An empty-pallet conveyor stands on three trestles, and this is the upright of one of them. It fills the height between a foot plate, 86 mm square with its top 100 above the floor, and a cap plate, 86 × 160 with its underside at 492. A cross tie, 80 square and centred 190 above the floor, is joined to its inner face. Conveyor and pallets weigh at most 600 kg, which two legs may have to carry alone, and a pallet held at its stop can drag on the rollers with 500 N, which reaches the leg at the cap, along the conveyor. Six to a cell make 180 a year.

Length and end faces are given, so the choice left is the section. Square tube of 80 × 80 × 4 in S235, sawn square at both ends, needs no other work before welding.

The width comes from the neighbours. An 80 mm face is as wide as the tie, and leaves a 3 mm ledge for the weld on the 86 mm plates above and below. The length is 492 − 100 = 392 mm.

Strength doesn't decide it. Two legs under 600 kg carry 3 kN each, less than 3 MPa. A 500 N push at the cap, taken by one leg alone, bends it with 196 N m, or about 7 MPa. The 4 mm wall is thick enough to weld without burning through. The tube is powder coated with the finished trestle.

The part in build123d (millimetres):

```python
"""Run leg. Z runs up from its lower end, which stands 100 above the floor."""

import math
from collections import namedtuple
from build123d import *

STOCK = 3
LEAD = 0.5
RAMP, RAMP_ANGLE = 3, 20  # the lead-in of a bore that an O-ring enters, ISO 3601-2
PITCH = {3: 0.5, 4: 0.7, 5: 0.8, 6: 1, 8: 1.25, 10: 1.5, 12: 1.75, 16: 2, 20: 2.5}
CLEAR = {3: 3.4, 4: 4.5, 5: 5.5, 6: 6.6, 8: 9, 10: 11, 12: 13.5, 16: 17.5, 20: 22}
SINK = {3: 6.5, 4: 8, 5: 10, 6: 11, 8: 15, 10: 18, 12: 20, 16: 26, 20: 33}  # counterbores for the heads of ISO 4762 screws
DRILL_POINT = 118


def drill_depth(cut):
    """How deep the full diameter of a feature's drill goes."""
    return cut.depth + {"tap": 3 * PITCH.get(cut.d, 0), "ream": 0.5}.get(cut.kind, 0)


def drill_size(cut):
    return {"tap": round((cut.d - PITCH.get(cut.d, 0)) * 10 + 0.01) / 10, "ream": cut.d - 0.3, "bolt": CLEAR.get(cut.d)}.get(cut.kind, cut.d)


def cutter(cut):
    """What one place of a feature takes away, along +Z from its face."""
    r, drill = cut.d / 2, drill_size(cut) / 2
    point = [(drill, drill_depth(cut)), (0, drill_depth(cut) + drill / math.tan(math.radians(DRILL_POINT / 2)))]
    if cut.kind in ("face", "back"):
        outline = [(0, -STOCK - 0.5), (r, -STOCK - 0.5), (r, 0), (0, 0)]
    elif cut.kind == "groove":
        outline = [(r - cut.more / 2, 0), (r + cut.more / 2, 0), (r + cut.more / 2, cut.depth), (r - cut.more / 2, cut.depth)]
    elif cut.kind in ("seat", "cheek", "lead"):
        outline = [(0, 0), (r + LEAD, 0), (r, LEAD), (r, cut.depth), (0, cut.depth)]
    elif cut.kind == "sealed":
        outline = [(0, 0), (r + RAMP * math.tan(math.radians(RAMP_ANGLE)), 0), (r, RAMP), (r, cut.depth), (0, cut.depth)]
    elif cut.kind == "line":
        outline = [(0, 0), (r, 0), (r, cut.depth), (0, cut.depth)]
    elif cut.kind in ("tap", "ream"):
        outline = [(0, 0), (r, 0), (r, cut.depth), (drill, cut.depth), *point]
    elif cut.kind == "bolt" and any(cut.more):
        sunk, above = cut.more
        outline = [(0, -above), (SINK[cut.d] / 2, -above), (SINK[cut.d] / 2, sunk), (drill, sunk), *point]
    else:
        outline = [(0, 0), (drill, 0), *point]
    return spun(outline)


def machine(*cuts):
    """Takes the features out of the part that is being built."""
    for cut in cuts:
        tool = cutter(cut)
        add([Plane(at, z_dir=cut.way).location * tool for at in cut.places], mode=Mode.SUBTRACT)


def outline(points, radius=0, plane=Plane.XY):
    """A face through the points, with its corners rounded."""
    face = Face(Wire.make_polygon([Vector(*p) for p in points]))
    face = face if face.normal_at().Z > 0 else Face(Wire.make_polygon([Vector(*p) for p in points[::-1]]))
    return plane.location * (face.fillet_2d(radius, face.vertices()) if radius else face)


def spun(points, plane=Plane.XY):
    """The body that a half section of points (r, z) sweeps about the plane's normal."""
    return plane.location * Solid.revolve(Face(Wire.make_polygon([Vector(r, 0, z) for r, z in points])), 360, Axis.Z)


Bar = namedtuple("Bar", "section length cuts mitre", defaults=[(), 0])


def box_tube(w, h, wall):
    return {"type": "box", "w": w, "h": h, "wall": wall, "r": 2 * wall}


RAIL_Z = 535
ROLLER_Z = 625
ROLLER_SPROCKET_R = 22.5
BIG_SPROCKET_R = 34.5
PITCH_LINE = ROLLER_Z - RAIL_Z - ROLLER_SPROCKET_R
LEG = 80
LEG_Z = 100
BIG_ROLLER_D = 76
BIG_TOP = 640
RUN_RAIL_Z = BIG_TOP - BIG_ROLLER_D / 2 - BIG_SPROCKET_R - PITCH_LINE
RUN_CAP_T = 8
RUN_LEG = Bar(box_tube(LEG, LEG, 4), RUN_RAIL_Z - RUN_CAP_T - LEG_Z)
bar = RUN_LEG

size, over = bar.section, bar.section.get("w", 0) / 2 * math.tan(math.radians(bar.mitre))
with BuildPart() as part:
    with BuildSketch(Plane.XY.offset(-over)):
        if size["type"] == "box":
            RectangleRounded(size["w"], size["h"], size["r"])
            RectangleRounded(size["w"] - 2 * size["wall"], size["h"] - 2 * size["wall"], size["r"] - size["wall"], mode=Mode.SUBTRACT)
        elif size["type"] == "rect":
            Rectangle(size["w"], size["h"])
        elif size["type"] == "polygon":
            add(outline(size["outline"]))
            add([outline(hole) for hole in size["holes"]], mode=Mode.SUBTRACT)
        else:
            Circle(size["d"] / 2)
            if "wall" in size:
                Circle(size["d"] / 2 - size["wall"], mode=Mode.SUBTRACT)
    extrude(amount=bar.length + 2 * over)
    if bar.mitre:
        extrude(outline([(-size["w"], -2 * over), (size["w"], 2 * over), (size["w"], bar.length - 2 * over), (-size["w"], bar.length + 2 * over)], plane=Plane.XZ), size["h"], both=True, mode=Mode.INTERSECT)
    machine(*bar.cuts)

result = part.part
```
